- Closes the rear of a robot arm's shoulder joint, and cools the circuit board inside.
- The joint's limb is a tube, 94 mm outside and 90 inside. Datum: its rear rim.
- Three posts with M3 threads, on a 54 mm circle, end 13.1 mm beyond the rim. They carry the cap.
- Plugs and leads fill the space up to the posts' ends, out to 38 mm from the axis.
- It must keep fine dust out, and come off often for service.
- It should shed about 2 W to space at 45 °C, through a stuck-on film of emittance 0.8.
- A soft blanket is wrapped round its edge.
- Vacuum outside, no pressure inside. Eight a year.

Cooling sets the flat on top. At 45 °C the film sheds about 465 W/m², so 2 W need 0.0043 m², a disc of 74 mm. With an 8 mm radius round its edge, the 94 mm cap keeps a flat of 78 mm. That radius is also kind to the blanket.

The crown is 2 mm thick and rests on the three posts. The rim stops 0.3 mm short of the limb, so the posts fix the height and the screws can't bend the crown against the tube.

Dust is stopped by a 1.5 mm O-ring round a lip that enters the limb by 5 mm. Its groove is 1.1 mm deep; with 0.05 mm of clearance the cord is squeezed by 0.35 mm. It seals on the bore, so the cap's exact height doesn't matter, and it pulls off by hand.

6061-T6 conducts heat well to the film. Round everywhere, the cap is turned, then drilled for three screws.

CAD program (CadQuery, mm):

```python
"""Shoulder cap. z = 0 lies inside the joint, where its gear is screwed on: the rear rim of the limb's tube, the drum, is at z = -65, and the crown faces -z."""

import math
import cadquery as cq

LARGE = {"d": 90, "spigot": 78}
CORNER_Z = -17
LIMB_WALL = 2
STUB_WALL = 3
BLEND = 5
POST_ANGLES = (60, 180, 300)
MOTOR_BACK = -28.5
BRAKE_L, POST_PCD, STANDOFF_L, CAP_POST_L, BOARD_T, CAP_T, CAP_R = 12, 54, 8, 28, 1.6, 2, 8
BOARD_Z = MOTOR_BACK - BRAKE_L - STANDOFF_L
CAP_Z = BOARD_Z - BOARD_T - CAP_POST_L
CAP_LIP = 5
CORD_GROOVE = (2, 1.1, 1.5)
CLEAR = {3: 3.4, 4: 4.5, 5: 5.5, 6: 6.6, 10: 11}


def polar(r, angle):
    return r * math.cos(math.radians(angle)), r * math.sin(math.radians(angle))


def limb_sizes(g):
    """The radius of the drum, and the z of its rear rim."""
    drum, stub = g["d"] / 2 + LIMB_WALL, g["spigot"] / 2 + STUB_WALL
    return drum, CORNER_Z - stub - BLEND - 1


def cord_groove(g):
    """The radius of its floor, and its two sides."""
    width, depth, start = CORD_GROOVE
    return g["d"] / 2 - 0.05 - depth, limb_sizes(g)[1] + start, limb_sizes(g)[1] + start + width


g = LARGE

(drum, rear), (floor, low, high) = limb_sizes(g), cord_groove(g)
rim, crown, lip, end = rear - 0.3, CAP_Z - CAP_T, g["d"] / 2 - 0.05, rear + CAP_LIP
cap = (
    cq.Workplane("XZ")
    .moveTo(0, crown)
    .lineTo(drum - CAP_R, crown)
    .tangentArcPoint((drum, crown + CAP_R), relative=False)
    .lineTo(drum, rim)
    .lineTo(lip, rim)
    .lineTo(lip, low)
    .lineTo(floor, low)
    .lineTo(floor, high)
    .lineTo(lip, high)
    .lineTo(lip, end - 0.5)
    .lineTo(lip - 0.5, end)
    .lineTo(floor - 1, end)
    .lineTo(floor - 1, CAP_Z + 3)
    .lineTo(floor - 1 - 3, CAP_Z)
    .lineTo(0, CAP_Z)
    .close()
    .revolve(360, (0, 0, 0), (0, 1, 0))
)
holes = (
    cq.Workplane("XY", origin=(0, 0, crown))
    .pushPoints([polar(POST_PCD / 2, a) for a in POST_ANGLES])
    .circle(CLEAR[3] / 2)
    .extrude(CAP_T)
)

result = cap.cut(holes)
```
